- Stiffens a 25 mm auger shaft between its two bearings, and gives a seal a clean surface to sit on.
- Datum: top face of the tiller cage's bottom plate.
- The bearings' inner rings end at −5.0 mm and begin again at 332.8 mm; the sleeve goes between them and turns with the shaft.
- It passes through two plates, at −3 to 0 and at 326 to 331 mm, each with a 36 mm hole. Under the upper plate runs a V-ring made for a 32 mm shaft, stretched onto the sleeve.
- Load: a side push on the auger brings up to 270 N·m into the shaft at the lower bearing.
- Open to mud, stones and rain.
- 20 a year.

The V-ring asks for 32 mm outside, which also leaves 2 mm all round in the plates' holes. The wall is 3.4 mm, so the 25.2 mm bore slides over the shaft and leaves a thin gap for retaining compound. Once bonded, shaft and sleeve bend as one between the bearings and are about 2.7 times as stiff as the bare shaft. In the lower bearing itself the shaft stays bare, and there 270 N·m still gives 176 MPa.

The length is 337 mm, 0.8 mm less than the space between the rings, so the sleeve never forces the bearings apart. Precision tube isn't stocked with this bore: 32 x 3.5 mm tube, 25 mm inside, is sawn to length and honed out to 25.2 mm. A 20 µm chrome layer outside keeps rust from roughening the surface under the seal.

The part in CadQuery (millimetres):

```python
"""Lower sleeve. z = 0 is its lower end, 5.04 mm below the top face of the bottom plate; z points up the shaft."""

import math
import cadquery as cq

SHEET = 3.04
PLATE = 4.76

LOWER_Z = 326
RACE_ZS = (2, 29)
SLEEVE_D, SLEEVE_WALL, SLEEVE_Z = 32, 3.4, -SHEET - RACE_ZS[0]
SLEEVE_TOP = LOWER_Z + PLATE + RACE_ZS[0]
SLEEVE_LENGTH = math.floor(SLEEVE_TOP - SLEEVE_Z)

result = (
    cq.Workplane("XY")
    .circle(SLEEVE_D / 2)
    .circle(SLEEVE_D / 2 - SLEEVE_WALL)
    .extrude(SLEEVE_LENGTH)
)
```
